The front of a drone's camera bridge is its most exposed face on a beach, and it wants a guard that can be replaced when scuffed. The bridge is a milled aluminium bar. Measured from the camera's tilt axis, its flat front runs from 28.5 to 36.5 mm up, and it has two M2 threads 3.8 mm deep at 32.5 mm up, 9.3 mm either side of the middle. Ears for rubber mounts stand forward beyond 22.3 mm on each side. Below, the lens barrel swings within 28.7 mm of the tilt axis, and the front face lies 11 mm ahead of that axis. Screw heads must not stand proud. Salt spray and sand; 2,000 a year.

A guard plate must be cheap to replace and flat enough to cut from sheet. I use 5052-H32, laser-cut, drilled and countersunk, then anodised, which suits salt air and needs no tool of its own.

It is 3 mm thick. Each M2 countersink takes 1.2 mm, so 1.8 mm of metal stays under the head, and an M2 × 6 screw still reaches 3 mm into the bridge's 3.8 mm thread.

The plate is 29 mm wide, which leaves 7.8 mm to the ears on each side. It reaches from 27 to 36 mm above the tilt axis, so it laps 1.5 mm over the bridge's lower front edge. Its nearest point is then 29.2 mm from the axis, just outside the lens barrel's circle. The lower corners are cut off at a slant, and all corners are rounded.

The model, in FreeCAD:

```python
"""Bridge cover. The origin lies midway between the screws on the bridge's front face, 32.5 above the tilt axis; y points up and z forward."""

import FreeCAD as App
import Part
from FreeCAD import Vector

THICK = 3
FRONT_SCREW_X = 9.3
FRONT_COVER = (29, 9)
SIDES = (1, -1)


def countersunk(at, way, d, depth):
    """The hole for an ISO 10642 screw of size d, from the face at 'at' along 'way'."""
    head, bore = 1.13 * d, 0.55 * d
    sink = head - bore
    cone = Part.makeCone(head, bore, sink, at, way)
    return cone.fuse(Part.makeCylinder(bore, depth - sink, at + way * sink, way))


w, h = FRONT_COVER[0] / 2, FRONT_COVER[1] / 2
points = [(-w, h - 1), (-w, 1.5 - h), (2.5 - w, -h - 1), (w - 2.5, -h - 1), (w, 1.5 - h), (w, h - 1)]
outline = Part.makePolygon([Vector(x, y, 0) for x, y in points + points[:1]])
cover = Part.Face(outline).extrude(Vector(0, 0, THICK))
cover = cover.makeFillet(1, [e for e in cover.Edges if abs(e.CenterOfMass.z - THICK / 2) < 0.01])
for s in SIDES:
    cover = cover.cut(countersunk(Vector(s * FRONT_SCREW_X, 0, THICK), Vector(0, 0, -1), 2, THICK))

result = cover
Part.show(result)
```
